Two plastic cranks drive the legs of a toy, and this shaft joins them half a turn apart. Their hubs face each other with 13.8 mm between the ends, and each has a bore of 3.42 mm that ends on a step, 5.5 mm deep. The hubs run in the gearbox walls, so the shaft needs no bearing of its own. Between them, a gear with a 3.75 mm hole lies against the left hub and is 1.3 mm thick there. A spring of 5.1 mm outside and 3.7 mm inside diameter presses on it with 15 N and needs a seat 11.3 mm from the gear's face.

The shaft passes on up to 0.07 N·m. A forced leg puts 110 N on a crank pin, 7.8 mm outside the middle of the wall bearing. The cranks must not turn or creep on it. 100,000 a year, greased, indoors.

The forced leg decides the diameter. If the shaft alone takes the bending, 110 × 7.8 = 860 N·mm gives about 220 MPa in a 3.5 mm shaft, which measures 3.4 mm across the roots of its knurls there. At 2.5 mm, with 2.4 mm across the roots, it would be about 630 MPa, too much for this wire, C10C cold-heading steel. The torque adds only 9 MPa.

The spring needs a seat, so the shaft has a collar, 5.4 mm across and 1.2 mm wide. It uses 2.9 mm of wire, less than one diameter, so a single blow upsets it. At this volume heading beats turning, which would cut the whole shaft down from thicker bar.

The collar's other face stops the right crank. The left crank stops when the shaft's end meets the bottom of its bore. At the right the shaft is 0.2 mm short of the bottom, so only one face decides each position. The length is 24.6 mm.

Knurls under both cranks hold against turning. They are straight, 24 around, and rolled after heading over the last 5 mm at each end, 3.6 mm across the crests and 3.4 mm across the roots. So the left ones pass through the spring with 0.1 mm to spare, and they end 0.5 mm short of the gear. They bite 0.09 mm into the bore, where 0.07 N·m loads their flanks with about 4 MPa. The spring also pushes the left crank off the shaft with 15 N. The tight bore alone holds about 50 N, with the 8.8 mm acetal hub relaxed to 700 MPa: 9 MPa on 55 mm² at a friction of 0.1. Rolling leaves the mean diameter at 3.5 mm, so the knurls keep this grip. Against turning, a smooth end would have nothing else: 50 × 1.75 = 88 N·mm, and less than the 70 N·mm needed once grease brings the friction below 0.08. Ends and collar are chamfered by 0.3 mm, and zinc keeps off rust.

The model, in CadQuery:

```python
"""Crankshaft. Z runs to the right from midway between the hubs. Straight knurls under both cranks are rolled from its wire. The left crank stops on the shaft's end, the right one on the collar, which also seats the spring."""

import math
import cadquery as cq

PLAY = 0.2  # between the shaft's right end and the bottom of the bore
KNURLS, KNURL_LENGTH, KNURL_CREST, KNURL_ROOT = 24, 5, 3.6, 3.4  # the left ones pass through the spring, 3.7 inside
SHAFT, SHAFT_END, SHAFT_POINT = 3.5, 12.4, 0.3
OUTPUT_FACE = -5.6
OUTPUT_WEB = 1.3
HUB_AT = OUTPUT_WEB - OUTPUT_FACE
SHAFT_COLLAR, SHAFT_COLLAR_AT = 5.4, HUB_AT - 1.2


def polar(centre, radius, angle):
    return centre[0] + radius * math.cos(math.radians(angle)), centre[1] + radius * math.sin(math.radians(angle))


collar = (
    cq.Workplane("XY", origin=(0, 0, SHAFT_COLLAR_AT))
    .circle(SHAFT_COLLAR / 2)
    .extrude(HUB_AT - SHAFT_COLLAR_AT)
    .faces("|Z")
    .edges()
    .chamfer(SHAFT_POINT)
)
shaft = (
    cq.Workplane("XY", origin=(0, 0, KNURL_LENGTH - SHAFT_END))
    .circle(SHAFT / 2)
    .extrude(2 * (SHAFT_END - KNURL_LENGTH) - PLAY)
    .union(collar)
)

for end, way in ((-SHAFT_END, 1), (SHAFT_END - PLAY, -1)):
    # a knurled end, chamfered by the cone
    point = SHAFT / 2 - SHAFT_POINT
    cone = cq.Solid.makeCone(point, point + KNURL_LENGTH, KNURL_LENGTH, cq.Vector(0, 0, end), cq.Vector(0, 0, way))
    knurled = (
        cq.Workplane("XY", origin=(0, 0, end))
        .polyline([polar((0, 0), d / 2, 360 / KNURLS * (k + share)) for k in range(KNURLS) for d, share in ((KNURL_CREST, 0), (KNURL_ROOT, 0.5))])
        .close()
        .extrude(way * KNURL_LENGTH)
        .intersect(cq.Workplane(obj=cone))
    )
    shaft = shaft.union(knurled)

result = shaft
```
